Design the left end of a sideboard. It holds up the top, carries a door and half a shelf, and is seen from outside. Datum: inner face, front edge, floor.

- Top: underside at z = 720, 375 deep, with connector bolts at y = 37 and 325 and dowels at 69 and 293, all 8 outside the inner face.
- Bottom board: 16 thick, middle at z = 68, joined at the same four y positions.
- Plinth rails: 16 thick, at y = 10 and 351; dowels at z = 18 and 46.
- Back: 5 thick at y = 367, 5.5 into this piece, slid in from above.
- Door: 2.5 kg, on hinge plates at z = 161.5 and 617.5, with screws 32 apart at y = 37.
- Shelf: 16.5 kg with its load, on 5 mm pins at y = 37 and 325, in three heights 32 apart, the middle at z = 463.5.
- Two glides, pads 4 high, stems 5 x 10.

About 250 N goes down through it to a mopped floor. Yearly need: 500.

Nearly everything meets the inner face, so I put all face holes and the groove there. The router then needs one set-up, and the outside stays unbroken veneer.

The board is MDF, 375 deep and 16 thick. It runs from z = 4 to 720, so that it stands on its glides and not in mop water. Stress from 250 N is negligible; the thickness is set by fittings. Blind dowel and bolt holes 12 deep leave 4 mm, and the groove, 6 deep, leaves 10.

The groove runs out at the upper end, because the back comes down from above. Cams for the top's bolts are sunk 34 below the upper edge, where a screwdriver reaches them from inside.

Shelf pins, hinge screws and front cams share one line at y = 37, so the drilling keeps to few rows. Holes in the upper and lower edges are bored in a jig.

CAD program (OpenSCAD, mm):

```openscad
// Left side.

$fn = 96;

DEPTH = 400;
HEIGHT = 800;
BOARD = 16;  // face veneers and 2 mm wood edgings are drawn as part of each board
TOP_T = 25;
NOSE = 25;
GALLERY_H = 55;
PLINTH_H = 60;  // from the floor
GLIDE_H = 4;
STEM_D = 5;
PLINTH_YS = [10, 351];  // middles of the two rails
CASE_D = DEPTH - NOSE;
CASE_H = HEIGHT - GALLERY_H - TOP_T;
GROOVE_W = 5.6;  // with room for the lacquer and a thick panel
GROOVE_D = 6;
REAR_Y = CASE_D - BOARD / 2;  // middle of the back
PITCH = 32;
ROW_YS = [37, 325];  // rows of shelf pins and cams
SHELF_Z = 463;
PIN_D = 5;
PIN_HOLE = 9.5;
RECESS_D = 3;
PIN_Z = SHELF_Z + RECESS_D - PIN_D / 2;
PIN_ZS = [for (k = [-1, 0, 1]) PIN_Z + k * PITCH];
DOWEL_D = 8;
FACE_HOLE = 12;
EDGE_HOLE = 20;
CAM_BORE = 15.3;
CAM_HOLE = 12.5;
CAM_SET = 34;
BOLT_PILOT = 5;
BOLT_HOLE = 8;
DOWEL_YS = [ROW_YS[0] + PITCH, ROW_YS[1] - PITCH];
PLINTH_ZS = [18, 46];
PILOT = 2.5;  // for 3.5 mm screws
PILOT_DEPTH = 12.5;
GAP = 3;
FRONT_Z = 62;
FRONT_TOP = CASE_H - GAP;
DOOR_HINGES = [-228, 228];
DOOR_H = FRONT_TOP - FRONT_Z;
DOOR_Z = FRONT_Z + DOOR_H / 2;
BOTH = [-1, 1];
eps = 0.01;

// holes in the inner face, at [y, z] points
module face_holes(points, d, depth) {
    for (p = points)
        translate([0, p[0], p[1]])
            rotate([0, -90, 0])
                translate([0, 0, -eps])
                    cylinder(d = d, h = depth + eps);
}

// holes down from the top edge
module top_holes(ys, d, depth) {
    for (y = ys)
        translate([-BOARD / 2, y, CASE_H - depth])
            cylinder(d = d, h = depth + eps);
}

// holes up from the bottom edge
module bottom_holes(ys, d, depth) {
    for (y = ys)
        translate([-BOARD / 2, y, GLIDE_H - eps])
            cylinder(d = d, h = depth + eps);
}

difference() {
    translate([-BOARD, 0, GLIDE_H])
        cube([BOARD, CASE_D, CASE_H - GLIDE_H]);

    // groove for the back panel
    translate([-GROOVE_D, REAR_Y - GROOVE_W / 2, 0])
        cube([GROOVE_D + eps, GROOVE_W, CASE_H + eps]);

    // cam seats, plinth and bottom joints, shelf pins and hinge plates
    face_holes([for (y = ROW_YS) [y, CASE_H - CAM_SET]], CAM_BORE, CAM_HOLE);
    face_holes([for (y = ROW_YS) [y, PLINTH_H + BOARD / 2]], BOLT_PILOT, FACE_HOLE);
    face_holes([for (y = DOWEL_YS) [y, PLINTH_H + BOARD / 2]], DOWEL_D, FACE_HOLE);
    face_holes([for (y = PLINTH_YS, z = PLINTH_ZS) [y, z]], DOWEL_D, FACE_HOLE);
    face_holes([for (y = ROW_YS, z = PIN_ZS) [y, z]], PIN_D, PIN_HOLE);
    face_holes(
        [for (z = DOOR_HINGES, s = BOTH) [ROW_YS[0], DOOR_Z + z + s * PITCH / 2]],
        PILOT, PILOT_DEPTH
    );

    // cam bolts and dowels in the top edge
    top_holes(ROW_YS, BOLT_HOLE, CAM_SET);
    top_holes(DOWEL_YS, DOWEL_D, EDGE_HOLE);

    // stems of the glides
    bottom_holes(ROW_YS, STEM_D, FACE_HOLE);
}
```
